Three electronic units share a box on a patrol robot. The largest is screwed to the box's floor; this piece holds the other two above it.

Datum: the floor, under the middle of the lower unit.
- Lower unit: 170 mm lengthwise, 140 mm across, 66 mm high; its plugs leave through the two faces across, and it needs air above it.
- Radio terminal: 125 x 150 x 52 mm, 0.75 kg, centred 30 mm forward; four M4 threads in its foot on a 75 mm square.
- Converter: 52 x 100 x 30 mm, 0.22 kg, centred 67 mm aft; two M4 threads 80 mm apart across.
- Floor: 1.2 mm steel, free to be drilled; screws come from below.
- Inside of the box: 347 mm long, 253 mm wide, 270 mm high. A fan fills the last 25 mm at the rear.

Yearly need: 100.

The lower unit has to keep its plugs and its air, so the tray bridges it lengthwise and stays open on both sides. One strip of 1.9 mm aluminium with four bends makes that bridge: two feet, two legs and a top, 240 mm long overall and 160 mm wide.

Between the legs are 198 mm, 14 mm more than the unit at each end. The top's underside is 93 mm above the floor and leaves 27 mm of air over the unit. Terminal and converter lie side by side on top, 8.5 mm apart.

They weigh about 1 kg. Taken as 9.5 N at mid-span, the top sees 9.5 x 200/4 = 475 N mm, or 5 MPa, so no ribs or flanges are needed.

Six 4.5 mm holes pass the units' screws from beneath. The feet carry four pressed-in M4 nuts, on 224 x 100 mm. The tray with its units is thus built outside the box, lowered in and screwed from below. It is cut by laser and bent.

The model, in CadQuery:

```python
"""Box tray. Bridges the video computer (the lower unit), and carries the radio terminal and the converter.

The origin is the whole robot's, and forward is -x: the middle of the lower unit's foot, on the box's floor, lies at x = 105, y = 0, z = 515.2.
"""

import cadquery as cq

THIN, SHEET = 1.21, 1.9
BEND_R = {SHEET: 2}
CLEAR = {4: 4.5}
CLINCH = {4: (5.4, 7.9, 2)}  # shank, body, height
BOX_X, BOX_Z = (-70, 280), (514, 793)
BOX_MID = sum(BOX_X) / 2
TRAY_X, TRAY_Y, TRAY_Z = (5, 205), 80, 610

(x0, x1), foot, top = TRAY_X, BOX_Z[0] + THIN + SHEET / 2, TRAY_Z - SHEET / 2
h = SHEET / 2


def inside_bend(edge):
    """Whether an edge is the inner corner of a bend."""
    p = edge.Center()
    return x0 - SHEET < p.x < x1 + SHEET and foot < p.z < top


def outside_bend(edge):
    """Whether an edge is the outer corner of a bend."""
    p = edge.Center()
    return x0 - SHEET < p.x < x1 + SHEET and not foot < p.z < top


# The section of the sheet, with sharp corners
tray = (
    cq.Workplane("XZ", origin=(0, TRAY_Y, 0))
    .polyline(
        [
            (x0 - 20, foot + h),
            (x0 - h, foot + h),
            (x0 - h, top + h),
            (x1 + h, top + h),
            (x1 + h, foot + h),
            (x1 + 20, foot + h),
            (x1 + 20, foot - h),
            (x1 - h, foot - h),
            (x1 - h, top - h),
            (x0 + h, top - h),
            (x0 + h, foot - h),
            (x0 - 20, foot - h),
        ]
    )
    .close()
    .extrude(2 * TRAY_Y)
)

# The bends, inside and then outside
tray = tray.edges("|Y").filter(inside_bend).fillet(BEND_R[SHEET])
tray = tray.edges("|Y").filter(outside_bend).fillet(BEND_R[SHEET] + SHEET)

# Clinch studs in the feet
tray = (
    tray.copyWorkplane(cq.Workplane("XY", origin=(BOX_MID, 0, TRAY_Z)))
    .rarray(TRAY_X[1] - TRAY_X[0] + 24, 100, 2, 2)
    .hole(CLINCH[4][0])
)

# Radio terminal
tray = (
    tray.copyWorkplane(cq.Workplane("XY", origin=(75, 0, TRAY_Z)))
    .rarray(75, 75, 2, 2)
    .hole(CLEAR[4])
)

# Converter
tray = (
    tray.copyWorkplane(cq.Workplane("XY", origin=(172, 0, TRAY_Z)))
    .pushPoints([(0, -40), (0, 40)])
    .hole(CLEAR[4])
)

result = tray
```
